An outdoor household coupling needs a closure that keeps splashes out when no plug is in it, comes off with two fingers and can't be lost. From the coupling's rim, which is 47.5 mm across (the body behind it widens to 53 within 4 mm), the mouth is 42 mm wide, narrowing to 41.6 at 6 mm deep; below that lies a 39 mm recess with side guides 33 mm apart and, at right angles to them, two earth clips 3.6 mm wide that begin 7.6 mm down and must not be touched. The closure may hold on to the coupling's round sleeve, 17.3 mm across, about 75 mm behind the rim, and can be threaded over the 9.6 mm cable before wiring.

Closure, tether and ring are moulded as one piece in soft TPE, so there is nothing to assemble or lose. A 50 mm flange stops on the rim. On the step below it a bead, 42.8 mm across after rounding, meets a mouth of 41.9 mm and is squeezed 0.45 mm all round.

A second step, 37.5 mm across, enters the recess by 3 mm. Two flats 31 mm apart clear the guides, and two 9 mm notches clear the earth clips. Notches of 5.2 mm would do so only while the cap sits straight: the flats let it turn about 7° each way, and past about 2.5° a notch's edge would touch a clip. At 7° a notch needs 8.1 mm, so the cap still clears the clips by about 0.4 mm. It is cored out to 1.2 mm walls and ribs, with four pads for the ejectors.

The pull tab stands 3.7 mm past the flange and is 0.8 thinner, so a fingertip gets behind it. The strap is 1.1 mm thick and 9 to 7 wide, moulded in the curve in which it hangs. Six nubs in the 19.5 mm ring bite the sleeve by 0.25 mm, enough to stay put and still slide.

CAD program (build123d, mm):

```python
"""Cap, with z from its outer back toward the coupling, whose rim lies at z = CAP_T when the cap is shut."""

from build123d import *

CUP_D = 53
TAPER_END = 73.5
SLEEVE_D = 17.3
CAP_D, CAP_T, TAB_W, TAB_REACH, TAB_R, TAB_T = 50, 2, 34, 31.5, 9, 1.2
STEP_D, STEP_TOP = 41, 6.5
SEAL_D, SEAL_Z, SEAL_RAMP = 43, 4.2, 1.6  # bead that the mouth squeezes by 0.45
DUMMY_D, DUMMY_FLATS, DUMMY_TOP, NOTCH_W, NOTCH_R = 37.5, 31, 11, 9, 13  # notches clear the clips through the 7 degrees that the flats let the cap turn
CAP_WALL, PAD_D, PAD_CIRCLE = 1.2, 3.6, 22.5
STRAP_T, RING_D, RING_BORE, RING_T, NUB_D, NUB_GRIP = 1.1, 24, 19.5, 2, 3.2, 0.25
STRAP = [((0, 24, 1), 0, 9), ((1, 30.5, 4), 0, 9), ((2.5, 35, 11.5), -5, 8.5), ((3.5, 39.5, 21), -40, 8), ((1, 45.5, 32.5), -80, 7.5),
         ((-9.4, 52, 38.1), -86, 7), ((-23, 59, 35.5), -86, 7), ((-38, 67.5, 27), -86, 7), ((-49, 75.5, 20.5), -86, 7)]
ALONG_Y = Plane((0, 0, 0), x_dir=(-1, 0, 0), z_dir=(0, 1, 0)).location
COUPLING_AXIS = Pos(46.3, -7, CUP_D / 2) * Rot(Z=-1.3) * ALONG_Y
CAP = Pos(91.5, -28.5, 35) * Rot(-8, -26.5, -20)
RING = CAP.inverse() * COUPLING_AXIS * Pos(Z=TAPER_END + 1) * Rot(Y=-8)


def turned(*outline):
    """A solid of revolution about z, closed on the axis at both ends of the outline."""
    with BuildPart() as solid:
        with BuildSketch(Plane.XZ) as section:
            Polygon((0, outline[0][1]), *[corner[:2] for corner in outline], (0, outline[-1][1]), align=None)
            for r, z, radius in (corner for corner in outline if len(corner) == 3):
                fillet(section.vertices().sort_by_distance((r, z, 0))[0], radius)
        revolve(axis=Axis.Z)
    return solid.part


def strap_face():
    """The middle face of the strap, from the cap to the ring."""
    root = Plane(RING * Pos(X=-(RING_BORE + RING_D) / 4))
    line = [Vector(0, 0, CAP_T / 2), *[Vector(point) for point, _, _ in STRAP], root.origin]
    across = []
    for before, after, (_, twist, width) in zip(line, line[2:], STRAP):
        way = after - before
        across.append(way.cross(Vector(0, 0, 1)).normalized().rotate(Axis((0, 0, 0), way), twist) * width / 2)
    across.append(root.y_dir * width / 2)
    return Face.make_surface_from_curves(*[Edge.make_spline([p + side * a for p, a in zip(line[1:], across)]) for side in (1, -1)])


notch_length = DUMMY_D - 2 * NOTCH_R
with BuildPart() as cap:
    # flange, and the round step whose bead seals in the coupling's mouth
    add(turned((CAP_D / 2, 0), (CAP_D / 2, CAP_T, 0.6), (STEP_D / 2, CAP_T), (STEP_D / 2, SEAL_Z - SEAL_RAMP), (SEAL_D / 2, SEAL_Z, 0.6),
               (STEP_D / 2, SEAL_Z + SEAL_RAMP), (STEP_D / 2, STEP_TOP, 0.5)))
    # pull tab
    with BuildSketch() as tab:
        Polygon((TAB_W / 2, -TAB_W / 2), (-TAB_W / 2, -TAB_W / 2), (0, -TAB_REACH), align=None)
        fillet(tab.vertices().sort_by(Axis.Y)[0], TAB_R)
    extrude(amount=TAB_T)
    # dummy of a household plug: two flats for the guides, two notches for the earth clips
    with BuildSketch(Plane.XY.offset(STEP_TOP)):
        Circle(DUMMY_D / 2)
        Rectangle(DUMMY_FLATS, DUMMY_D, mode=Mode.INTERSECT)
        with GridLocations(0, DUMMY_D, 1, 2):
            Rectangle(NOTCH_W, notch_length, mode=Mode.SUBTRACT)
    extrude(amount=DUMMY_TOP - STEP_TOP)
    # cored out between three ribs with ejector pads
    with BuildSketch(Plane.XY.offset(CAP_T)):
        Circle(DUMMY_D / 2 - CAP_WALL)
        Rectangle(DUMMY_FLATS - 2 * CAP_WALL, DUMMY_D, mode=Mode.INTERSECT)
        with GridLocations(NOTCH_W + CAP_WALL, DUMMY_D, 2, 2):
            Rectangle(CAP_WALL, notch_length, mode=Mode.SUBTRACT)
        for angle in (0, 45, 135):
            Rectangle(DUMMY_D, CAP_WALL, rotation=angle, mode=Mode.SUBTRACT)
        with PolarLocations(PAD_CIRCLE / 2, 4, start_angle=45):
            Circle(PAD_D / 2, mode=Mode.SUBTRACT)
    extrude(amount=DUMMY_TOP - CAP_T, mode=Mode.SUBTRACT)
    thicken(strap_face(), STRAP_T / 2, both=True)
    # ring, with nubs that grip the sleeve
    with BuildSketch(Plane(RING).offset(-RING_T / 2)):
        Circle(RING_D / 2)
        Circle(RING_BORE / 2, mode=Mode.SUBTRACT)
        with PolarLocations((SLEEVE_D + NUB_D) / 2 - NUB_GRIP, 6, start_angle=30):
            Circle(NUB_D / 2)
    extrude(amount=RING_T)

result = cap.part
```
